Two plastic shaft ends of a small gearbox must turn as one, while a plastic gear between them turns at its own speed on the piece that ties them. Design that tie. It is shut in once the gearbox is closed. Datum: the bottom of the inner socket.

- Inner socket: 1.94 mm square with its corners rounded to 2.44 mm, from 0 to 8.35 mm.
- Outer socket: the same section, from 14.7 to 20 mm.
- The gear between them has a round bore of 2.58 mm. It turns 600 rpm faster than the shaft, in grease, with about 7 N on it.
- The road wheel's overhang bends the tie by 103 N mm at 14.7 mm, turning with the shaft.
- 40,000 a year.

One pin has to be square at both ends and round in the middle. Plastic would fail under the bending. A 2 mm square with rounded corners has a section modulus of about 1 mm³ across them, so 103 N mm makes some 100 MPa. Stainless steel 304 bears that, and it doesn't rust under a gear that runs on it.

I start from round wire. The middle stays round, 2.5 mm across, as a journal with 0.08 mm of play in the gear. Heading suits 40,000 a year: the die forms the long 2 mm square, 8.35 mm, and the punch forms the short one, 5.3 mm. Each takes about a fifth off the wire's section. A trimmer would leave its chips hanging on the round middle.

The squares are 0.06 mm larger than the sockets, so they grip without backlash. The pin is 20 mm long and bottoms in both sockets. Chamfers of 0.3 mm lead it in.

CAD program (build123d, mm):

```python
"""Square pin. Round between the two shaft ends, with a square that bottoms in each."""

from build123d import *

SQUARE, SQUARE_L, SQUARE_FOOT = 2, 20, -9  # steel pin that ties both shaft ends by its squares
JOURNAL_D = 2.5  # the pin's round middle, on which the second gear runs
END_PLAY = 0.15
LEAD_IN = 0.3
SECOND_Z = -0.5
OUTPUT_Z = 5.7
SQUARES = [(0, SECOND_Z - END_PLAY - SQUARE_FOOT), (OUTPUT_Z - SQUARE_FOOT, SQUARE_L)]  # along the square pin
UP = (Align.CENTER, Align.CENTER, Align.MIN)

with BuildPart() as pin:
    Cylinder(JOURNAL_D / 2, SQUARE_L, align=UP)
    chamfer(pin.edges().filter_by(GeomType.CIRCLE), LEAD_IN)
    for start, end in SQUARES:
        with BuildSketch(Plane.XY.offset(start)):
            Circle(JOURNAL_D)
            Rectangle(SQUARE, SQUARE, mode=Mode.SUBTRACT)
        extrude(amount=end - start, mode=Mode.SUBTRACT)

result = pin.part
```
